A processor in a drone makes 12 W under a finned heat sink, and a fan behind it must pull air through the fins instead of round them. Design the piece that joins the two.

Datum: underside of the sink, on its centre line, at its rear edge. The sink is 44 mm square with a 2.5 mm base. Its eleven fins run front to rear, 13 mm high overall and 40.4 mm across. The fan is 40 x 40 mm; its front face is 26.3 mm behind the datum and its centre 2.6 mm below. Its opening is 38 mm across, and the rotor in it is flush with the front face. The lowest third of the fan must stay free, because it cools other boards. A circuit board continues 6 mm behind the datum, its surface 4.5 mm down. Sensor leads cross 16 mm above the datum. The air is filtered but damp. One per aircraft, 10,000 a year.

Air takes the easy way, so the fins need a lid and the space behind them a closed tunnel. One PC-ABS moulding does both.

The lid covers the sink's full 44 mm. For draft it thins from 2.1 mm at the tunnel to about 1.25 mm at its free edge, so its gap over the fin tips grows from 0.05 to about 0.5 mm. The outermost fins close the sides, so the lid needs no walls there. Behind the sink a tunnel with walls of 1.5 to 2.1 mm leads to the fan's face, where it is bonded. The ends of its floor and top also cross the fan's opening; flush with the fan's face they would have no clearance to the turning rotor, and would rub. Both ends are therefore cut back 1 mm from the fan's face within a 38 mm circle about the fan's centre; the rest stays on the fan's frame for the bond. This slit lets some air past the fins, so it is no deeper.

The tunnel's floor starts level with the sink's base and falls by about 10 mm on the way. It therefore passes above the board's rear edge and ends a third of the way up the fan, which leaves the lower third to the other boards. The top stays 15.5 mm above the datum, under the leads.

The passage widens toward the fan in width and height. A single core draws out that way, and the tool opens along the airflow without slides.

CAD program (FreeCAD, mm):

```python
"""Fan duct. A lid on the sink's fins, and a tunnel from there to the fan, which must draw through them. The fan's lowest third draws over the speed controllers.
Drawn about the aircraft's origin: the brief's datum lies at (0, 20, 142.1), y points to the rear and z up."""

import math
import FreeCAD as App
import Part
from FreeCAD import Vector

BOARD = 1.6
FLIGHT_AT = (0, -12, 136)
FAN_AT = (0, 56.3, 139.5)
FAN_T = 10
FAN_OPENING = 38
ROTOR_GAP = 1                   # from the fan's rotor, which is flush with its front face
WEB_Y = FAN_AT[1] - FAN_T
MODULE_AT = (0, 10)
MODULE_SIZE = 44
MODULE_H = 4.5
SINK_BASE = 2.5
SINK_H = 13
SINK_HALF = 20.2


def rect(y, half, z0, z1):
    """An upright rectangle at y, reaching half to each side of the middle."""
    return Part.makePolygon([Vector(-half, y, z0), Vector(half, y, z0), Vector(half, y, z1), Vector(-half, y, z1), Vector(-half, y, z0)])


def tier(*outlines):
    """A drafted body: one outline at each level."""
    return Part.makeLoft(list(outlines), True, True)


def slope(degrees):
    return math.tan(math.radians(degrees))


foot, middle = FLIGHT_AT[2] + BOARD + MODULE_H, FLIGHT_AT[1] + MODULE_AT[1]
floor, top, front, mouth = foot + SINK_BASE, foot + SINK_H + 0.05, middle - MODULE_SIZE / 2, middle + MODULE_SIZE / 2 + 0.2

hood = tier(rect(mouth, SINK_HALF + 0.1, floor - 1.6, top + 2.1), rect(WEB_Y, SINK_HALF + 0.4, floor - 11.6, top + 2.4))
inset = (mouth - front) * slope(0.55)
lid = tier(rect(front, SINK_HALF + 0.1 - inset, top + inset, top + 2.1 - inset), rect(mouth, SINK_HALF + 0.1, top, top + 2.1))
hood = hood.fuse(lid).removeSplitter()
hood = hood.cut(tier(rect(mouth, SINK_HALF - 1.4, floor, top), rect(WEB_Y, SINK_HALF - 1.1, floor - 10, top + 0.6)))
# Floor and top end short of the rotor; the cut's sides lean 3 degrees for the mould's shut-off.
hood = hood.cut(Part.makeCone(FAN_OPENING / 2, FAN_OPENING / 2 + 2 * ROTOR_GAP * slope(3), 2 * ROTOR_GAP, Vector(FAN_AT[0], WEB_Y - ROTOR_GAP, FAN_AT[2]), Vector(0, 1, 0)))

result = hood.removeSplitter()
Part.show(result)
```
